A plate closes the back of a softener's control head and carries its cover and sockets. Seen from the front, u is right and v up from the piston rod's axis; mm.

- Behind: the valve's flat face, which blocks nothing. Flush with it, the valve's plug (37 bore, round the rod) and brine sleeve (13 bore, round the stem) push forward on this plate at up to 6.9 bar. The O-rings of rod and stem lie in recesses 9.4 and 6.4 across, open toward this plate, which keeps them in. In front: a steel plate that takes the water's thrust.
- Through it: 6 mm rod at (0, 0), 4 mm stem at (−36, 0), both sliding; 3.5 screws at (0, ±24.5), (−36, ±12.5).
- Cover: 2.5 wall, 4° draft. Its rim's top arc passes (−152, 94), (35, 131), (154, 120), mirrored about v = 40; ends at u −154 and 158; corners 22.
- Cover's screws, 3.5 mm, at (95, −14), (20, 100), (−105, 35), landing 14 in front of the plate.
- Wire clip: 3.5 screw at (10, 83), 11 in front.
- Power socket: M12 with 11 mm flats at (−138, 41). Snap-in plug: 18 x 9 at (−109, 70).
- Splashes; 20,000 yearly.

The water's thrust passes through this plate to the steel one, which backs it, so it's squeezed and not bent. At 6.9 bar the plug brings about 720 N on some 990 mm², or 0.73 MPa, and the sleeve stays under 1 MPa; ABS bears some 40 MPa. Beyond that, the plate only has to be stiff and neat. ABS suits that, and one moulding gives all its bosses and openings.

The plate is 3.5 mm thick and follows the cover's rim. A lip 5 mm high stands 2.8 mm inside the edge: the cover's 2.5 mm wall and 0.3 mm of play. It leans in by 4° like the cover, so the play stays even, and splashes find no straight way in. Along the top the lip slopes down into the head, so it won't stop water that seeps through the joint. There the cover has to help: its top falls forward by the same 4° and sheds water away from the joint.

Three bosses, 14 mm high, meet the cover's screws, and an 11 mm one takes the wire clip. All are 7.4 mm across at the foot, with 2.8 mm holes for self-tapping screws. Rod and stem get 0.5 mm more than their diameters, because the valve guides them, and no more, because the plate keeps their O-rings in. The power socket's hole has two flats, so the socket can't turn while its nut is tightened.

CAD program (OpenSCAD, mm):

```openscad
// Back plate.

$fn = 96;

STEM_X = 36;
HEAD_SCREWS = [[0, 24.5], [0, -24.5], [STEM_X, 12.5], [STEM_X, -12.5]];  // to the left of the rod, and up
ROD_D = 6;
STEM_D = 4;
PLATE_T = 3.5;
COVER_T = 2.5;
HEAD_V = 40;
HEAD_U = [-154, 158];
HEAD_CORNER = 22;
HEAD_EDGE = [[-152, 54], [35, 91], [154, 80]];  // three points of the top edge, above HEAD_V
COVER_DRAFT = 4;
COVER_SCREWS = [[95, -14], [20, 100], [-105, 35]];
COVER_BOSS_H = 14;
JACK_AT = [-138, 41];
PLUG_AT = [-109, 70];
PLUG_SIZE = [22, 13];
HARNESS_AT = [10, 83];
HARNESS_BOSS_H = 11;  // screw of the wires' clip
LIP_H = 5;
BOSS_DRAFT = 0.6;
eps = 0.01;

// centre of the circle through three points
function arc_center(a, b, c) =
    let (p = b - a, q = c - a, pp = p * p, qq = q * q)
    a + [q.y * pp - p.y * qq, p.x * qq - q.x * pp] / (2 * cross(p, q));

module head_outline(inset = 0) {
    top = [for (p = HEAD_EDGE) [p.x, HEAD_V + p.y]];
    bottom = [for (p = HEAD_EDGE) [p.x, HEAD_V - p.y]];
    sides = [
        top,
        bottom,
        [top[0], [HEAD_U[0], HEAD_V], bottom[0]],
        [top[2], [HEAD_U[1], HEAD_V], bottom[2]]
    ];
    offset(r = HEAD_CORNER - inset, $fn = 192)
        intersection_for (side = sides) {
            center = arc_center(side[0], side[1], side[2]);
            translate(center)
                circle(r = norm(side[0] - center) - HEAD_CORNER, $fn = 1440);
        }
}

module head_slice(z, inset, t = eps) {
    translate([0, 0, z])
        linear_extrude(t)
            head_outline(inset);
}

// the lip inside the cover
module lip() {
    difference() {
        hull() {
            head_slice(PLATE_T - eps, COVER_T + 0.3);
            head_slice(PLATE_T + LIP_H - eps, COVER_T + 0.3 + LIP_H * tan(COVER_DRAFT));
        }
        // recess
        hull() {
            head_slice(PLATE_T - 2 * eps, COVER_T + 2.4, 2 * eps);
            head_slice(PLATE_T + LIP_H, COVER_T + 2.2);
        }
    }
}

module boss(height) {
    difference() {
        translate([0, 0, -eps])
            cylinder(h = height + eps, r1 = 7.4 / 2, r2 = 7.4 / 2 - height * tan(BOSS_DRAFT));
        translate([0, 0, -2 * eps])
            cylinder(h = height + 3 * eps, d = 2.8);
    }
}

module jack() {
    translate(JACK_AT)
        intersection() {
            circle(r = 6.1);
            square([13, 11.2], center = true);
        }
}

module plug() {
    translate(PLUG_AT)
        offset(r = 1)
            square([PLUG_SIZE[0] - 3.8 - 2, PLUG_SIZE[1] - 3.8 - 2], center = true);
}

module plate() {
    linear_extrude(PLATE_T)
        difference() {
            head_outline();
            jack();
            // rod
            circle(r = ROD_D / 2 + 0.25);
            // stem
            translate([-STEM_X, 0])
                circle(r = STEM_D / 2 + 0.25);
            // screws
            for (p = HEAD_SCREWS)
                translate([-p.x, p.y])
                    circle(r = 1.9);
            plug();
        }
}

union() {
    plate();
    lip();
    for (bosses = [[COVER_SCREWS, COVER_BOSS_H], [[HARNESS_AT], HARNESS_BOSS_H]])
        for (at = bosses[0])
            translate([at.x, at.y, PLATE_T])
                boss(bosses[1]);
}
```
